Two glass fibres, 125 µm across, must end in one flat, polished face in front of a lens block, each in line with its lens. From the midpoint of that face, the lenses lie at ±0.8 mm, and two pegs of 0.998 diameter and 1.5 length at ±2.3, all on one line. The circuit board is 2.3 mm below that line and a cover 2.2 above it; supports leave 9 mm of width, and 8 mm of length is free. The fibres are pushed in from behind by hand and bonded. The surroundings reach about 80 °C, and the yearly need is 200,000.

Position counts to a few micrometres, hot or cold, so I choose PPS with 40% glass: it shrinks little and moves little with heat. It is moulded along the fibres on ground pins, which set the holes directly.

Each fibre bore is 0.126 mm across but only 0.6 long. Through the full 4 mm, the pin would be over thirty times as long as it is thick, and would bend. Behind the bore a funnel opens to 0.8 mm. It thickens the pin, guides the fibre in and holds the epoxy.

The peg holes are 1 mm, leaving 2 µm of play, with 0.15 mm chamfers at the mouth. They run right through.

The body is 7.4 mm wide and 2.8 thick, so it clears the board by 0.9 mm and the cover by 0.8. Slight draft lets it leave the mould.

The part in CadQuery (millimetres):

```python
"""Ferrule. Fibres along z, their polished ends on z = 0. A funnel leads each into its bore and holds the epoxy."""

import cadquery as cq

DRAFT_OUT = 1
DIE_Y = 0.8
LENS_HALF = 3.6
PEG_Y = 2.3
PEG_D = 1
PEG_LEAD = 0.15
FERRULE_L, FERRULE_H, FIBRE_BORE, BORE_L, FUNNEL_D = 4, 2.8, 0.126, 0.6, 0.8  # for 50/125 fibre

ferrule = (
    cq.Workplane("XY")
    .rect(FERRULE_H, 2 * (LENS_HALF + 0.1))
    .extrude(FERRULE_L, taper=DRAFT_OUT)
    .edges("not(<Z or >Z)")
    .fillet(0.4)
    .faces("<Z")
    .workplane()
    .pushPoints([(0, -DIE_Y), (0, DIE_Y)])
    .hole(FIBRE_BORE, BORE_L)
)

for y in (-DIE_Y, DIE_Y):
    funnel = cq.Solid.makeCone(FIBRE_BORE / 2, FUNNEL_D / 2, FERRULE_L - BORE_L, pnt=cq.Vector(0, y, BORE_L))
    ferrule = ferrule.cut(cq.Workplane(obj=funnel))

ferrule = (
    ferrule.faces("<Z")
    .workplane()
    .pushPoints([(0, -PEG_Y), (0, PEG_Y)])
    .cskHole(PEG_D, PEG_D + 2 * PEG_LEAD, 90)
)

result = ferrule
```
